A servo drives a rack through a pinion on its front, and needs a stand on an aluminium deck. The output axis is level, 59 mm above the deck. The servo's body is 28.5 mm wide and 34 mm deep, and reaches from 11.25 mm above the axis to 35.25 mm below it. Each side has two M2.5 threads, 4 mm deep, 27 mm below the axis, at 11 and 23 mm behind the front face. The pinion starts 2 mm in front of that face. The deck has two M3 threads, 22.5 mm either side of the axis: the left one 31 mm behind the front face, the right one 4 mm. On the left, another part starts 26 mm from the axis. The rack pushes sideways with 60 N, 45 mm above the deck. Two stands a year.

The servo drops into a U-shaped cradle, so the rack's push goes into plastic cheeks and not into four tiny screws. The seat is 59 - 35.25 = 23.75 mm above the deck, and the slot is 28.7 mm wide.

The cheeks rise 16 mm and are 4.9 mm thick. If one took all the 60 N, its root would see 60 x 21 / (40 x 4.9² / 6), about 8 MPa, which PETG bears. Through 4.9 mm, an M2.5 x 8 screw enters the servo by 3 of its 4 mm. The stand is 40 mm long and ends 1 mm in front of the servo, short of the pinion. Its foot is 51 x 40 x 4 mm, which keeps within the 26 mm on the left. It prints lying on its end, so that the cheeks bend along the layers.

CAD program (FreeCAD, mm):

```python
"""Servo stand.

The origin is on the deck, under the output axis and 19 mm behind the servo's front face.
The servo's front looks toward +y, which is named REAR here; left, seen from the front, is +x.
"""

import FreeCAD as App
import Part
from FreeCAD import Vector

RIGHT = Vector(-1, 0, 0)
SIDES = (1, -1)
CLEAR = {2: 2.4, 2.5: 2.9, 2.9: 3.2, 3: 3.4, 3.5: 3.9, 4: 4.5, 4.2: 4.6, 5: 5.5, 6: 6.6, 8: 9}
FIT = 0.2  # the servo's play in the slot, both sides together
LEAD_IN = 0.5
DECK_Z = 130
PROFILE = 20
HALF = PROFILE / 2
TAIL_CARRIAGE = dict(height=28, gap=6, width=59, body=42, flange=9, length=67, steel=45, holes=(32, 49), thread=6, deep=9)
BEAM_Z = DECK_Z + TAIL_CARRIAGE["height"]
BEAM_AXES_Z = [BEAM_Z + HALF + k * PROFILE for k in range(3)]
FOOT_T = 4
MODULE = 1
PINION_TEETH = 28
PINION_R = MODULE * PINION_TEETH / 2
RACK_PITCH_LINE = 7
PINION_X, PINION_Z = 141, BEAM_AXES_Z[0] + RACK_PITCH_LINE + PINION_R
SERVO_W, SERVO_H, SERVO_L, SERVO_TOP, SERVO_FACE_Y = 28.5, 46.5, 34, 11.25, 89
SERVO_SCREW_DROP = 27
SERVO_SCREW_PITCH = 12
STAND_W, STAND_L, STAND_CHEEK, STAND_FOOT_W, STAND_HOLES = 38.5, 40, 16, 51, [(22.5, -12), (-22.5, 15)]
STAND_H = PINION_Z + SERVO_TOP - SERVO_H - DECK_Z


def block(width, length, height, z=0):
    """A box centred on the z axis that stands on z."""
    return Part.makeBox(width, length, height, Vector(-width / 2, -length / 2, z))


def plate(size, radius, thickness):
    """A plate with rounded corners."""
    box = block(size[0], size[1], thickness)
    corners = [e for e in box.Edges if abs(e.CenterOfMass.z - thickness / 2) < 1e-4]
    return box.makeFillet(radius, corners)


# The screws' places on the stand's left cheek
SERVO_SCREWS = [Vector(PINION_X + STAND_W / 2,
                       SERVO_FACE_Y + (t * SERVO_SCREW_PITCH - SERVO_L) / 2,
                       PINION_Z - SERVO_SCREW_DROP) for t in SIDES]
STAND_PLACE = Vector(PINION_X, SERVO_FACE_Y + 1 - STAND_L / 2, DECK_Z)

stand = plate((STAND_FOOT_W, STAND_L), 1, FOOT_T)
stand = stand.fuse(block(STAND_W, STAND_L, STAND_H + STAND_CHEEK))
stand = stand.cut(block(SERVO_W + FIT, STAND_L, STAND_CHEEK, STAND_H)).removeSplitter()

# The long edges on top of the cheeks
top_edges = [e for e in stand.Edges
             if abs(e.CenterOfMass.z - STAND_H - STAND_CHEEK) < 1e-4 and abs(e.Length - STAND_L) < 1e-4]
stand = stand.makeChamfer(2 * LEAD_IN, top_edges)

holes = [Part.makeCylinder(CLEAR[3] / 2, FOOT_T + 2, Vector(x, y, -1)) for x, y in STAND_HOLES]
holes += [Part.makeCylinder(CLEAR[2.5] / 2, STAND_W, screw - STAND_PLACE, RIGHT) for screw in SERVO_SCREWS]
stand = stand.cut(holes)

result = stand
Part.show(result)
```
